Cushions a quadcopter's skid on the ground; there is one on each half of the skid.

- Skid: smooth 16 mm round tube. Datum: the middle of the skid, where the leg's fitting sits.
- Free length for the cushion: from 14 mm out to the tube's end at 195 mm.
- The fitting reaches 10 mm below the tube's axis and must not touch level ground at rest.
- A landing puts 47 N on each skid, at worst all of it on one cushion. There is no other springing in the landing gear.
- It is pushed on by hand from the tube's end once the skid is finished, and must stay put on grass and when handled.
- A worn one is replaced by the owner, without tools.
- Quantity: 1,000 a year.

Foam tube is soft enough to cushion and can be stretched into place, so the sleeve needs no fastening. Its 15 mm bore goes over a 16 mm skid and grips by its own tension. The owner can pull it off again by hand.

The outside is 26 mm across when free, and about 26.6 mm once the sleeve is stretched over the skid. That leaves 5.3 mm of foam under the skid and puts the ground 13.3 mm from its axis, 3.3 mm clear of the leg's fitting. A hard landing may use up that clearance, so the foam's hardness has to be settled in drop tests.

The sleeve is 104 mm long, which spreads the load over more than half of the free length. It is cut from extruded tube. Four shallow grooves, 2.5 mm wide and 1.2 mm deep, are turned round the outside at 24 mm pitch, and still leave about 4 mm of foam over the skid.

The part in build123d (millimetres):

```python
"""Foam sleeve, as it is before stretching. Z runs outward along the skid's axis; z = 0 is the sleeve's inner end, 54 mm from the middle of the skid."""

from build123d import *

SLEEVE_D = 26
SLEEVE_LENGTH = 104
SLEEVE_BORE = 15  # stretched over the skid
GROOVES, GROOVE_PITCH, GROOVE_WIDTH, GROOVE_DEPTH = 4, 24, 2.5, 1.2

with BuildPart() as sleeve:
    with BuildSketch(Plane.XZ):
        with Locations((SLEEVE_BORE / 2, 0)):
            Rectangle((SLEEVE_D - SLEEVE_BORE) / 2, SLEEVE_LENGTH, align=Align.MIN)
        with Locations((SLEEVE_D / 2, SLEEVE_LENGTH / 2)), GridLocations(0, GROOVE_PITCH, 1, GROOVES):
            Rectangle(2 * GROOVE_DEPTH, GROOVE_WIDTH, mode=Mode.SUBTRACT)
    revolve(axis=Axis.Z)

result = sleeve.part
```
